- A drone holds its height by a pressure sensor. This part shields the sensor from gusts and light, yet must let slow pressure changes through.
- Sensor: 2.5 x 2.0 mm, 0.95 mm high, on a circuit board, with its vent on top.
- Facing it, centred, is the end of a plastic rib, about 2.6 x 1.0 mm. The gap from sensor to rib is 1.4 mm.
- Beside the rib a round plastic post, about 2.2 mm across, runs down to the board. Its axis is 3.0 mm from the rib's centre along the rib's length, and 0.5 mm to the side.
- The part goes on the rib before the board is fitted. No adhesive may touch the vent.
- The gap varies with the moulding and the board, and must stay filled.
- 200,000 a year.

Air has to seep through while gusts are damped, so the material is open-cell foam, die cut from self-adhesive sheet. It is black, to keep light off the sensor. The adhesive side goes on the rib and the bare side lies on the sensor, which keeps the vent free.

I make it 2.0 mm thick for a gap of 1.4 mm. That squeezes it by 30%, enough to keep touching when the gap varies by a tenth or two. In plan it is 3.5 mm square. It overlaps the sensor by 0.5 mm at two sides and 0.75 mm at the others, so a piece stuck on slightly off centre still covers the top. Toward the post only 0.1 mm is free; a piece that sits closer presses its soft edge against the post, which does no harm. The corners have a 0.5 mm radius for the cutting rule.

The model, in build123d:

```python
"""Barometer foam."""

from build123d import *

FOAM_SIZE = (3.5, 3.5, 2)
FOAM_CORNER = 0.5
size = FOAM_SIZE[:2]
thickness = FOAM_SIZE[2]
corner = FOAM_CORNER

with BuildPart() as pad:
    with BuildSketch():
        RectangleRounded(*size, corner)
    extrude(amount=thickness)

result = pad.part
```
